An exoskeleton's thigh changes length on flat bars, 40 × 5 mm. This piece spaces a bar off the thigh's housing and keeps it straight. The same piece serves where the bar slides and where it is fixed.

Datum: housing face z = 0, bar's centre line x = 0, joint axis y = 0.

- Four M5 screws at x ±11.5, y −109 and −144; some hold this piece alone, others pass through the bar as well
- An M8 clamp stud at (0, −132) presses a 52 mm wide plate onto the bar with 8 kN
- Two springs, 3.2 mm in diameter and 12 mm long when fitted, at (±23, −132), push that plate off the bar's outer face
- A pulley beside it turns up to z 11.5; the bar must pass over it
- On the hip housing's inner face, where the same piece guides a second bar, a cable spool's flange turns up to z 12.2; that bar must pass over it
- At the longest setting the bar's tip stands at y −120; the housing ends at y −184
- In-plane bending: 58 N m per bar
- 800 a year

The height comes first: with the pulley at 11.5 mm, a 12.5 mm floor carries the bar past it with 1 mm to spare. Over the spool's flange, at 12.2 mm, only 0.3 mm is left, so the floor must not be made lower.

Two side walls guide the bar with 0.05 mm of room on each side. They run from y −184 to −122, so even at the longest setting the bar fills them. Over those 62 mm the bending makes at least 58 / 0.062 = 940 N, which a wall 6 mm thick bears easily. The walls stop 1 mm below the bar's outer face, so the clamp's plate presses on the bar and not on them.

The springs stand in 3.4 mm holes in the walls, which start at z 5.5 to give them their 12 mm. The M5 holes are countersunk into the floor, so that a bar can slide over the heads.

6061 milled from bar is strong enough here, and hard anodising resists the sliding. Windows in the floor save mass between the screws and the stud.

The model, in build123d:

```python
"""Guide shoe."""

import math
from functools import cache
from build123d import *

CLEAR = {3: 3.4, 4: 4.5, 5: 5.5, 6: 6.6, 8: 9}
SUNK_HEAD = 2.24  # ISO 10642, times the thread
LIFTER_FITTED = 12
LIFTER_HOLE = 3.4
HALF_LENGTH = 184
POCKET_R = 4.2
BAR_X, BAR_W, BAR_T, BAR_SPAN = 40, 40, 5, (100, 370)
BAR_SCREWS = [(BAR_X + x, y) for y in (-109, -144) for x in (-11.5, 11.5)]
SHOE_W, SHOE_T, SHOE_WALL_Y = 52, 12.5, -122
LOCK_Y = -132
SHOE_LIFTERS = [(side * 23, LOCK_Y) for side in (-1, 1)]  # about the bar's middle
ON_END = (Align.CENTER, Align.CENTER, Align.MIN)
CUT = Mode.SUBTRACT


def boss(d, z0, z1, at=((0, 0),), mode=Mode.ADD):
    with Locations(*[(x, y, min(z0, z1)) for x, y in at]):
        Cylinder(d / 2, abs(z1 - z0), align=ON_END, mode=mode)


def bore(d, z0, z1, at=((0, 0),)):
    boss(d, z0, z1, at, CUT)


def block(x0, x1, y0, y1, z0, z1, mode=Mode.ADD):
    with Locations(((x0 + x1) / 2, (y0 + y1) / 2, (z0 + z1) / 2)):
        Box(abs(x1 - x0), abs(y1 - y0), abs(z1 - z0), mode=mode)


def countersink(d, big, z, way, at=((0, 0),)):
    """A 90 degree cone from big at the face z to d, going up (1) or down (-1) into the piece."""
    with Locations(*[Pos(x, y, z) * Rot(0 if way > 0 else 180, 0, 0) for x, y in at]):
        Cone(big / 2, d / 2, (big - d) / 2, align=ON_END, mode=CUT)


def sunk(m, mouth, end, at):
    """A clearance hole for a countersunk screw."""
    bore(CLEAR[m], mouth, end, at)
    countersink(CLEAR[m], SUNK_HEAD * m, mouth, end - mouth, at)


def patch(x0, x1, y0, y1, r=0, mode=Mode.ADD):
    """In a sketch: a rectangle between its edges."""
    with Locations(((x0 + x1) / 2, (y0 + y1) / 2)):
        if r:
            RectangleRounded(abs(x1 - x0), abs(y1 - y0), r, mode=mode)
        else:
            Rectangle(abs(x1 - x0), abs(y1 - y0), mode=mode)


def corner(before, at, after):
    """Where the arc of the corner (x, y, r) starts and ends, its centre, and how far it turns to the left."""
    a, b, c = (Vector(*p[:2]) for p in (before, at, after))
    u, v = (b - a).normalized(), (c - b).normalized()
    turn = math.atan2(u.cross(v).Z, u.dot(v))
    reach = at[2] * math.tan(abs(turn) / 2)
    return b - u * reach, b + v * reach, b - u * reach + Vector(-u.Y, u.X) * math.copysign(at[2], turn), turn


def outline(points):
    """A face with straight sides; a point (x, y, r) is a rounded corner."""
    arcs = [corner(points[k - 1], p, points[(k + 1) % len(points)]) if len(p) > 2 else (Vector(*p), Vector(*p), None, 0) for k, p in enumerate(points)]
    edges = []
    for (_, last, _, _), (start, end, centre, _) in zip(arcs[-1:] + arcs, arcs):
        if (start - last).length > 1e-6:
            edges.append(Edge.make_line(last, start))
        if centre is not None:
            edges.append(Edge.make_three_point_arc(start, centre + ((start + end) / 2 - centre).normalized() * (start - centre).length, end))
    face = Face(Wire(edges))
    return face if face.normal_at().Z > 0 else -face


def layer(sketch, z0, z1, mode=Mode.ADD, plane=Plane.XY):
    """Extrudes a sketch between two heights."""
    extrude([f.moved(Location(plane.offset(z0))) for f in sketch.faces()], amount=z1 - z0, dir=plane.z_dir, mode=mode)


@cache
def make_guide_shoe():
    """It guides a slide bar at the hip and carries it at the knee. It stands on z = 0, about the bar's middle."""
    holes, top = [(x - BAR_X, y) for x, y in BAR_SCREWS], SHOE_T + BAR_T - 1
    side = [(SHOE_W / 2, -HALF_LENGTH, 2), (SHOE_W / 2, SHOE_WALL_Y + 2, 2), (18, -113, 8.2), (18, -BAR_SPAN[0] - 2, 5)]
    window = [(5.5, -107, POCKET_R), (5.5, -115.5, 1), (16.5, -115.5, POCKET_R), (16.5, -125, POCKET_R)]
    with BuildSketch() as windows:
        patch(-17.5, 17.5, 3.5 - HALF_LENGTH, -151, POCKET_R)
        add(outline(window + [(-x, y, r) for x, y, r in window[::-1]]))
        for way in (-1, 1):
            patch(way * 8, way * 18.5, -137, -128, POCKET_R)
    with BuildPart() as p:
        layer(outline(side + [(-x, y, r) for x, y, r in side[::-1]]), 0, top)
        block(-BAR_W / 2 - 0.05, BAR_W / 2 + 0.05, -HALF_LENGTH, 0, SHOE_T, 20, CUT)
        block(-SHOE_W, SHOE_W, SHOE_WALL_Y, 0, SHOE_T, 20, CUT)
        layer(windows.sketch, 0, SHOE_T, CUT)
        sunk(5, SHOE_T, 0, holes)
        bore(CLEAR[8], 0, SHOE_T, [(0, LOCK_Y)])
        bore(LIFTER_HOLE, SHOE_T + BAR_T - LIFTER_FITTED, top, SHOE_LIFTERS)
    return p.part


result = make_guide_shoe()
```
